- Job: upper half of the hub that joins the three arms of a castor dolly under a camera tripod.
- Datum: the dolly's centre, and the arms' top faces as height 0.
- Arms: three, 120° apart, each 40 mm wide, lying below the plate.
- Bolts: two M6 per arm, at 68 and 116 mm from the centre. They come up from a dish under the arms and end 11 mm above the datum. The arms are hollow, so each bolt clamps through a spacer of 10 mm diameter, whose top is flush with the arm's.
- Load: each arm can bend upward at its outer end with 34 N·m, and pulls outward with 260 N.
- Room: a mains lead passes from 150 mm radius outward. Between the arms the dish has a straight rim that stands 7 mm above the datum; at the datum's height its inner face is 102.6 mm from the centre at the nearest.
- Indoors; people reach past it to the tripod.
- 150 a year.

The plate has to hold each arm by two bolts only 48 mm apart. 34 N·m over that distance is about 710 N per bolt, so strength isn't the difficulty; keeping the three arms rigidly in line is.

I mill it from 12 mm plate of 6061-T6 and thread the six holes right through. The bolts then engage over 11 mm, almost twice their diameter, and need no nuts on top.

The outline follows the load: three lobes, each 72 mm wide, reach to 134 mm from the centre, 18 mm past the outer bolts. Between them the edge curves in to 84 mm, since no arm needs metal there. The corners are rounded to 10 mm and the top edge has a 3 mm bevel for hands and cables.

The model, in CadQuery:

```python
"""Hub plate."""

import math
import cadquery as cq


def ring_of(diameter, count, first=0):
    """Evenly spaced points on a bolt circle."""
    turns = [math.radians(first + 360 * k / count) for k in range(count)]
    return [(diameter / 2 * math.cos(a), diameter / 2 * math.sin(a)) for a in turns]


LEGS = (0, 120, 240)
HUB_BOLT_R = (68, 116)
HUB_T, HUB_TIP, HUB_HALF, HUB_WAIST, HUB_BEVEL = 12, 134, 36, 84, 3


def thirds(points):
    """Points repeated for the three arms."""
    turns = [(math.cos(math.radians(a)), math.sin(math.radians(a))) for a in LEGS]
    return [(x * c - y * s, x * s + y * c) for c, s in turns for x, y in points]


HUB_HOLES = thirds([(0, -r) for r in HUB_BOLT_R])


def make_hub_plate():
    corners, waists = thirds([(-HUB_HALF, -HUB_TIP), (HUB_HALF, -HUB_TIP)]), ring_of(2 * HUB_WAIST, 3, -30)
    outline = cq.Workplane("XY").moveTo(*corners[0])
    for k in range(3):
        outline = outline.lineTo(*corners[2 * k + 1]).threePointArc(waists[k], corners[(2 * k + 2) % 6])
    return (
        outline.close()
        .extrude(HUB_T)
        .edges("|Z")
        .fillet(10)
        .faces(">Z")
        .edges()
        .chamfer(HUB_BEVEL)
        .faces(">Z")
        .workplane(origin=(0, 0, HUB_T))
        .pushPoints(HUB_HOLES)
        .hole(6)
    )


result = make_hub_plate()
```
